Design the fixed foot of a robot arm; 400 a year. Datum: sole at z = 0, on the vertical axis.

- Below: a plate with M8 threads on a 150 mm square and Ø5 dowels, 6 mm high, at (45, −78) and (−78, 45).
- Above: a Ø130 × 10 steel disc seated at z = 46.5, with twelve M5 screws on Ø120 from 15° and a Ø3 pin at 0°. The wires and the disc's strain gauges, which reach Ø104 and stand 5 mm below it, need an opening inside the screws. The turning column starts at z = 57.5, Ø152. Its foam seal, Ø147 to 151, rubs on the foot's top, and its zero mark meets a nick in the foot's rim at 90°.
- Side, toward +x: a connector flange 40 high × 28 wide, centred at z = 22, with M3 screws 30 mm apart, one above the other. Its 21 mm square insert reaches 8 mm inward.
- Underneath: a Ø162 × 1.5 cover with four M3 screws on Ø154, over a 1.5 mm foam ring, Ø142 to 147, fitted at 1 mm.
- An M4 earth screw inside.

Loads: 346 N m of tilt, 346 N m of twist. IP54.

This is a hollow body with a thick ring on top and four lugs below. At this volume that suits sand casting in A356 round a core. Sole, top and socket face are then machined.

The top ring is 16.4 mm thick under the disc's seat: 11 mm of M5 thread, 2.4 mm of drill run-out and 3 mm of closed metal, so no screw hole opens into the wiring space. Its opening has draft, from Ø108 below to Ø106.8 at the seat, and clears the gauges by over 1 mm all round. Its rim ends at z = 56.5, 1 mm below the column.

The neck is Ø152, to match the column. A rib leads from each lug up to it. Tilt over the foot's edge pulls two screws with 346 / 0.164 / 2 = 1.05 kN each, on seats 10 mm above the sole.

The cover lies in a 4 mm recess, so its screw heads stay off the plate. A flat boss carries the connector, with a 22.5 mm square cut-out for the insert. The dowel holes are Ø5.1, and their places let the foot go on only one way.

The part in FreeCAD (millimetres):

```python
"""Foot."""

import math
import FreeCAD as App
import Part
from FreeCAD import Vector

MOUTH_1 = 57.5
GAP = 1  # between two links
LEAD_IN = 0.5
PIN_PRESS = 0.02
SQUEEZED = 1
PITCH = {2: 0.4, 3: 0.5, 4: 0.7, 5: 0.8, 6: 1, 8: 1.25, 20: 1.5}
CORE = {2: 1.6, 3: 2.5, 4: 3.3, 5: 4.2, 6: 5, 8: 6.8}
CLEAR = {2: 2.4, 3: 3.5, 4: 4.5, 5: 5.5, 6: 6.6, 8: 9}
RUN_OUT = 3  # pitches that a blind hole is drilled past its thread
PIN = 3
PIN_LENGTH = 10


class D32:
    """One kind of cartridge. Its axis is z, from the barrel's mouth toward the cap."""
    bolt = 5
    bolts = 12
    rim = 130  # outside of the torque sensor
    rim_circle = 120
    sensor = 10
    opening = rim_circle - 2 * bolt - 2
    seat = -GAP - sensor


STOCK = 2
FOOT, FOOT_CORNER, FOOT_WAIST, FOOT_BOLTS, FOOT_LUG, FOOT_SEAT, FOOT_SEAT_BORE = 178, 14, 3, 150, 15, 10, 18
FOOT_RIB, FOOT_RIB_RISE, FOOT_EDGE = 24, 22, 2.5  # radius and degrees of the rib from each lug up to the neck; the rounded rim
FOOT_NECK, FOOT_TOP, FOOT_MARK = 76, MOUTH_1 - GAP, 90
FOOT_ROOM = 70
LID = 162
LID_SINK = 4
LID_CIRCLE = 154
LID_GROOVE = 148
FOOT_PINS = ((45, -78), (-78, 45))
FOOT_PIN_HOLE = 5.1
FOOT_PIN_DEPTH = 7
FOOT_THREAD = 8
SOCKET_FACE, SOCKET_HEIGHT, SOCKET_BORE, SOCKET_SCREWS, SOCKET_BOSS, SOCKET_WAY = 87, 22, 20, 30, 36, 36  # Han 3A bulkhead housing
CUT_OUT = 22.5
CUT_OUT_CORNER = 2.5
CUT_OUT_DEPTH = 22
EARTH_AT = (0, 60)
EARTH_SEAT = 131
TRIM = 3
ZERO_MARK = 2
Y = Vector(0, 1, 0)
Z = Vector(0, 0, 1)


def spaced(count, first=0):
    return [first + 360 * k / count for k in range(count)]


def polar(radius, angle):
    return radius * math.cos(math.radians(angle)), radius * math.sin(math.radians(angle))


def on_circle(diameter, angles):
    return [polar(diameter / 2, a) for a in angles]


def square(side):
    return [(x * side / 2, y * side / 2) for x, y in ((1, 1), (-1, 1), (-1, -1), (1, -1))]


def chamfered(corners):
    """(diameter, z) points of a closed section; a third number chamfers that corner."""
    points = []
    for k, (d, z, *size) in enumerate(corners):
        for other in (corners[k - 1], corners[(k + 1) % len(corners)]) if size else ():
            share = size[0] / math.hypot((other[0] - d) / 2, other[1] - z)
            points.append((d + (other[0] - d) * share, z + (other[1] - z) * share))
        if not size:
            points.append((d, z))
    return points


def half_section(corners):
    points = [Vector(d / 2, 0, z) for d, z in chamfered(corners)]
    return Part.Face(Part.makePolygon(points + points[:1]))


def drill(points, diameter, z0, z1, plane=App.Placement()):
    holes = []
    for x, y in points:
        hole = Part.makeCylinder(diameter / 2, abs(z1 - z0))
        hole.Placement = plane * App.Placement(Vector(x, y, min(z0, z1)), App.Rotation())
        holes.append(hole)
    return holes


def tap(points, thread, z0, z1, plane=App.Placement()):
    """Blind threads from z0 to z1, with the drilled run-out behind them."""
    run_out = math.copysign(RUN_OUT * PITCH[thread], z1 - z0)
    return drill(points, thread, z0, z1, plane) + drill(points, CORE[thread], z1, z1 + run_out, plane)


def zero_mark(z, radius, angle):
    """A nick in the rim of a face that looks at a joint's gap."""
    half = ZERO_MARK / 2
    low = z - TRIM
    start, end = Vector(radius, -half, low), Vector(radius, half, low)
    arc = Part.Arc(start, Vector(radius - half, 0, low), end).toShape()
    sides = Part.makePolygon([end, Vector(radius + 3, half, low), Vector(radius + 3, -half, low), start])
    nick = Part.Face(Part.Wire([arc] + sides.Edges)).extrude(Vector(0, 0, TRIM))
    return nick.rotated(Vector(), Z, angle)


CENTRE = [(0, 0)]


def rim_thread(s):
    return 2 * s.bolt + 1


def sensor_seat(s, plane):
    """Recess, threads and index pin hole for a torque sensor's rim."""
    recess = half_section([(0, 0), (s.rim + 2 * LEAD_IN, 0), (s.rim + 2 * LEAD_IN, -GAP), (s.rim, -GAP - LEAD_IN), (s.rim, s.seat), (0, s.seat)])
    recess = recess.revolve(Vector(), Z, 360)
    recess.Placement = plane
    pin_end = s.seat - PIN_LENGTH / 2
    tools = [recess]
    tools += tap(on_circle(s.rim_circle, spaced(s.bolts, 180 / s.bolts)), s.bolt, s.seat, s.seat - rim_thread(s), plane)
    tools += drill(on_circle(s.rim_circle, [0]), PIN - PIN_PRESS, s.seat, pin_end, plane)
    tools += drill(on_circle(s.rim_circle, [0]), PIN - 0.2, pin_end, pin_end - 1, plane)
    return tools


def land(s):
    """How deep the metal stands behind a link's face, where it carries a sensor."""
    return s.sensor + rim_thread(s) + RUN_OUT * PITCH[s.bolt] + 3


SOCKET_PLANE = App.Placement(Vector(SOCKET_FACE, 0, SOCKET_HEIGHT), App.Rotation(Y, 90))
EARTH_LEVEL = FOOT_TOP - land(D32)
FOOT_CEILING = EARTH_LEVEL - STOCK


def foot_outline(z, draft):
    """Four lugs with slightly hollow sides between them."""
    lug, side = FOOT_CORNER - draft, FOOT / 2 - draft
    corner = FOOT_BOLTS / 2
    middle = corner + lug * math.cos(math.radians(45))
    edges = []
    for turn in spaced(4):
        rotation = App.Rotation(Z, turn)
        a, b, c, d, e = [rotation.multVec(Vector(x, y, z)) for x, y in (
            (side, -corner), (side - FOOT_WAIST, 0), (side, corner), (middle, middle), (corner, side))]
        edges.append(Part.Arc(a, b, c).toShape())
        edges.append(Part.Arc(c, d, e).toShape())
    return Part.Wire(edges)


def foot_room_section():
    return [(0, -STOCK), (2 * FOOT_ROOM + 1, -STOCK), (2 * FOOT_ROOM - 2, FOOT_CEILING, 3), (D32.opening, FOOT_CEILING), (D32.opening - 2, FOOT_TOP + STOCK), (0, FOOT_TOP + STOCK)]


def foot_rib():
    toe = math.hypot(*square(FOOT_BOLTS)[0]) + FOOT_CORNER - FOOT_EDGE
    run_in = 10  # the cylinder starts below the lug's top
    rib = Part.makeCylinder(FOOT_RIB, toe - FOOT_ROOM + 5 + run_in)
    slope = App.Placement(Vector(toe, 0, FOOT_LUG), App.Rotation(Y, FOOT_RIB_RISE - 90))
    rib.Placement = slope * App.Placement(Vector(-FOOT_RIB, 0, -run_in), App.Rotation(Z, 180))
    return rib.common(Part.makeBox(2 * toe, 4 * FOOT_RIB, 4 * FOOT_RIB, Vector(0, -2 * FOOT_RIB, FOOT_LUG)))


def socket_boss():
    height = SOCKET_HEIGHT + 21
    low = SOCKET_BOSS / 2
    high = low - height * math.tan(math.radians(1.5))
    points = [Vector(FOOT_ROOM, y, z) for y, z in ((-low, 0), (low, 0), (high, height), (-high, height))]
    return Part.Face(Part.makePolygon(points + points[:1])).extrude(Vector(SOCKET_FACE - FOOT_ROOM, 0, 0))


def foot_skin():
    """The foot's outside."""
    start, end = Vector(FOOT_NECK + 15, 0, FOOT_LUG + 5), Vector(FOOT_NECK + 1, 0, 36)
    outline = Part.makePolygon([
        end,
        Vector(FOOT_NECK, 0, FOOT_TOP),
        Vector(0, 0, FOOT_TOP),
        Vector(0, 0, 0),
        Vector(125, 0, 0),
        Vector(125, 0, FOOT_LUG - 1),
        start,
    ])
    # Hollow of radius 18 between lugs and neck
    chord = end - start
    sagitta = 18 - math.sqrt(18 ** 2 - (chord.Length / 2) ** 2)
    inward = Vector(-chord.z, 0, chord.x) * (sagitta / chord.Length)
    hollow = Part.Arc(start, (start + end) * 0.5 + inward, end).toShape()
    skin = Part.Face(Part.Wire(outline.Edges + [hollow])).revolve(Vector(), Z, 360)

    skin = skin.common(Part.makeLoft([foot_outline(-STOCK - 1, 0), foot_outline(FOOT_TOP + STOCK + 1, 2)], True))
    rim = [e for e in skin.Edges
           if all(FOOT_SEAT < v.Z < 2 * FOOT_LUG for v in e.Vertexes) and isinstance(e.Curve, Part.BSplineCurve)]
    skin = skin.makeFillet(FOOT_EDGE, rim)

    rib = foot_rib()
    ribs = [rib.rotated(Vector(), Z, a) for a in spaced(4, 45)]
    return skin.fuse(ribs + [socket_boss()]).removeSplitter()


foot = foot_skin()
cuts = [half_section(foot_room_section()).revolve(Vector(), Z, 360)]
cuts += sensor_seat(D32, App.Placement(Vector(0, 0, MOUTH_1), App.Rotation()))
cuts.append(zero_mark(FOOT_TOP, FOOT_NECK, FOOT_MARK))
cuts += drill(square(FOOT_BOLTS), CLEAR[8], 0, FOOT_SEAT)
cuts += drill(square(FOOT_BOLTS), FOOT_SEAT_BORE, FOOT_SEAT, 30)
cuts += drill(FOOT_PINS, FOOT_PIN_HOLE, 0, FOOT_PIN_DEPTH)
# Recesses for lid and gasket, and the earth screw
cuts += drill(CENTRE, LID + 1, 0, LID_SINK)
cuts += drill(CENTRE, LID_GROOVE, LID_SINK, LID_SINK + SQUEEZED)
cuts += tap(on_circle(LID_CIRCLE, spaced(4, 45)), 3, LID_SINK, LID_SINK + FOOT_THREAD)
cuts += drill(CENTRE, EARTH_SEAT, FOOT_CEILING - 4, EARTH_LEVEL)
cuts += tap([EARTH_AT], 4, EARTH_LEVEL, EARTH_LEVEL + FOOT_THREAD + 1)
# Cut-out, wire way and threads for the socket
cut_out = Part.makeBox(CUT_OUT_DEPTH, CUT_OUT, CUT_OUT,
                       Vector(SOCKET_FACE - CUT_OUT_DEPTH, -CUT_OUT / 2, SOCKET_HEIGHT - CUT_OUT / 2))
cuts.append(cut_out.makeFillet(CUT_OUT_CORNER, [e for e in cut_out.Edges if e.BoundBox.XLength > 1]))
cuts += drill(CENTRE, SOCKET_BORE, 0, -SOCKET_WAY, SOCKET_PLANE)
cuts += tap(on_circle(SOCKET_SCREWS, (0, 180)), 3, 0, -FOOT_THREAD, SOCKET_PLANE)

for tool in cuts:
    foot = foot.cut(tool)

result = foot.removeSplitter()
Part.show(result)
```
